- Guides a carrying chain round the bottom of an oyster raft's loop, always under water. Ten a year.
- Chain: 50.8 pitch, rollers 15.88, 15.8 between inner plates, plates 24 high. Its two strands hang about 647 apart.
- Blocks on some links reach 20 inside the chain's line, from 8.5 beside its middle plane outward.
- The wheel turns with a plastic bush, 60 in diameter, whose 100 flange is held by four M6 bolts on an 80 circle.
- Radial load 750 N, and 1.8 kN in a jam; 0.3 rpm.
- Silt, weed and barnacles. The chain may arrive slightly askew.

Strands 647 apart at this pitch make forty teeth, with a pitch radius of 323.7. At that size stainless would be heavy, and growth clings to it. Polyethylene plate doesn't corrode, is lighter than water, and can be routed to shape without tooling.

The rim is 12 thick, which leaves 1.9 a side between the chain's plates. The teeth taper to 6 at their tips, so a chain that comes in askew is led on.

Inside radius 295 the web is 25 thick, for stiffness and a longer seat on the bush. It has to stop there, because the links' blocks reach in to radius 303. In a jam the 60 x 25 seat bears 1.8 kN at 1.2 MPa.

Six 160 mm windows let silt and current through. They leave spokes 25 wide at the narrowest, and a 30 mm ring under the rim. Four 6.6 mm holes take the bush's bolts.

CAD program (build123d, mm):

```python
"""Tail wheel."""

import math
from build123d import *

CLEAR_6 = 6.6
PITCH = 50.8
ROLLER = 15.88
TAIL_TEETH = 40
WHEEL_T = 12
TOOTH_CHAMFER, TOOTH_CHAMFER_ANGLE = 3, 30  # the teeth taper, so that a chain that runs askew is led on
TOOTH_LEAD = TOOTH_CHAMFER / math.tan(math.radians(TOOTH_CHAMFER_ANGLE))
BUSH_D = 60
BUSH_PCD = 80
WEB_T, WEB_R, WINDOW_D, WINDOW_R, WINDOWS = 25, 295, 160, 185, 6  # a tail wheel inside its rim


def holes(points, d):
    """A sketch of round holes at these points, to be cut from the wheel."""
    return Sketch([Pos(*p) * Face(Wire.make_circle(d / 2)) for p in points])


def outline(*points):
    """A face through these corners, counter-clockwise, however they are listed."""
    turn = sum(a[0] * b[1] - a[1] * b[0] for a, b in zip(points, points[1:] + points[:1]))
    return Face(Wire.make_polygon(points if turn > 0 else points[::-1]))


def turned(*points):
    """A solid of revolution about z through corners (radius, z)."""
    return Solid.revolve(Plane.XZ * outline(*points), 360, Axis.Z)


def polar(r, degrees, centre=(0, 0)):
    return (centre[0] + r * math.cos(math.radians(degrees)), centre[1] + r * math.sin(math.radians(degrees)))


def both_sides(points):
    return [*points, *((x, -y) for x, y in reversed(points))]


def pitch_radius(pitch, teeth):
    return pitch / 2 / math.sin(math.pi / teeth)


def toothed(pitch, roller, teeth, first=0):
    """A chain wheel's outline: a seat for each roller, straight flanks, and a gap in the direction first."""
    r, seat, wrap = pitch_radius(pitch, teeth), 0.51 * roller + 0.1, 65 - 45 / teeth
    foot = Vector(polar(seat, 180 - wrap, (r, 0)))
    tip = foot + Vector(polar(0.65 * roller, 90 - wrap))
    edges = []
    for k in range(teeth):
        at = lambda p, side=1, ahead=0: Vector(p.X, side * p.Y).rotate(Axis.Z, first + (k + ahead) * 360 / teeth)
        edges += [Edge.make_line(at(tip, -1), at(foot, -1)), Edge.make_three_point_arc(at(foot, -1), at(Vector(r - seat, 0)), at(foot)),
                  Edge.make_line(at(foot), at(tip)), Edge.make_three_point_arc(at(tip), at(Vector(tip.length, 0), 1, 0.5), at(tip, -1, 1))]
    return Face(Wire(edges))


def tip_radius(teeth):
    return max(Vector(corner).length for corner in toothed(PITCH, ROLLER, teeth).vertices())


def wheel_blank(teeth):
    """The full disc of a carrying chain's wheel before its teeth are cut, chamfered on both faces."""
    heel = tip_radius(teeth) - TOOTH_LEAD
    half = [(0, WHEEL_T / 2), (heel, WHEEL_T / 2), (heel + 1.5 * TOOTH_LEAD, WHEEL_T / 2 - 1.5 * TOOTH_CHAMFER)]
    return turned(*both_sides(half))


BUSH_BOLTS = [polar(BUSH_PCD / 2, a) for a in range(0, 360, 90)]
WINDOW_CENTRES = [polar(WINDOW_R, 360 * k / WINDOWS) for k in range(WINDOWS)]

with BuildPart() as wheel:
    extrude(toothed(PITCH, ROLLER, TAIL_TEETH), WHEEL_T / 2, both=True)
    add(wheel_blank(TAIL_TEETH), mode=Mode.INTERSECT)
    Cylinder(WEB_R, WEB_T)
    with BuildSketch():
        Circle(BUSH_D / 2)
        add(holes(WINDOW_CENTRES, WINDOW_D))
        add(holes(BUSH_BOLTS, CLEAR_6))
    extrude(amount=WEB_T, both=True, mode=Mode.SUBTRACT)

result = wheel.part
```
